- A rod's bearing pin is held in a fork. On one side the pin is too thin for the fork's eye, and this part fills the gap and closes up the bearings.
- Datum: the rod's middle plane, on the pin's axis.
- Pin: Ø59.96, ends at 42 mm, with an M16 thread in its end.
- Fork eye: Ø70 bore, from 38 to 64 mm in the elbow's lever and from 38 to 61 mm in the crank. The same part serves both.
- Tapered roller bearing: its inner ring ends at 27 mm. A 1 mm shim lies on it and sets the preload.
- Shaft seal for Ø70 in the rod: its lip runs at 33 mm, and it is already in place when the part goes in from outside.
- Load: about 47 kN across the axis, swinging.
- Must come out again for bearing changes.
- Greased inside, oily dust outside.
- 300 a year.

The part is a cup: its rim presses the shim and its floor takes the screw. It is turned from 42CrMo4 and ground outside in one pass, because eye and seal share that surface.

- **Outside:** Ø69.96, which slides into the Ø70 eye by hand, and 36 long, from the shim at 28 to the face of the lever's eye at 64. From the crank's eye it stands 3 out.
- **Recess:** Ø60 and 14 deep. Its floor meets the pin's end at 42, so an M16 screw can be pulled tight while the shim alone sets the preload.
- **Pressure:** 47,000/(60 × 14) = 56 MPa between pin and sleeve.
- **Floor:** 22 thick with a Ø17.5 hole. It stiffens the cup inside the eye, where the load passes on.
- **Lead-in:** a 30° cone, 4 smaller at its tip and 3.5 long, leads into the seal. DIN 3760 asks for 4 on Ø70: with only 2, the tip would be 2 too large and could catch the lip and fold it. The cone ends at 31.5, so the lip at 33 runs on the full diameter. At 20° it would be 5.5 long and end at 33.5, past the lip.

CAD program (CadQuery, mm):

```python
"""Pin sleeve. z = 0 is the rod's middle plane, and the sleeve lies below it: the brief's 28 to 64 mm are z = -28 to -64."""

import math
import cadquery as cq

PLAY = 0.04  # on the diameter of a spigot or pin that slides in
SHIM = 1
SEAL_CONE = 30  # degrees: the lead-in of a shaft that is pushed through a seal, to DIN 3760
PIN_D = 60
PIN_STEP = 70
PIN_FACE = 64
PIN_BEARING = (60, 95, 23)
ROD_RIB = 8
PIN_SHOULDER = ROD_RIB / 2 + PIN_BEARING[2]
PIN_END = -42

c = 0.8
r = (PIN_STEP - PLAY) / 2
bottom, top = -PIN_FACE, -PIN_SHOULDER - SHIM
lead = 4 / 2  # the seal's lead-in, on the radius
lead_length = round(lead / math.tan(math.radians(SEAL_CONE)), 1)

outside = [(r - c, bottom), (r, bottom + c), (r, top - lead_length), (r - lead, top)]
inside = [
    (17.5 / 2, bottom),
    (17.5 / 2, PIN_END),
    (PIN_D / 2, PIN_END),
    (PIN_D / 2, top - c),
    (PIN_D / 2 + c, top),
]

result = (
    cq.Workplane("XZ")
    .polyline(outside + inside[::-1])
    .close()
    .revolve(360, (0, 0, 0), (0, 1, 0))
)
```
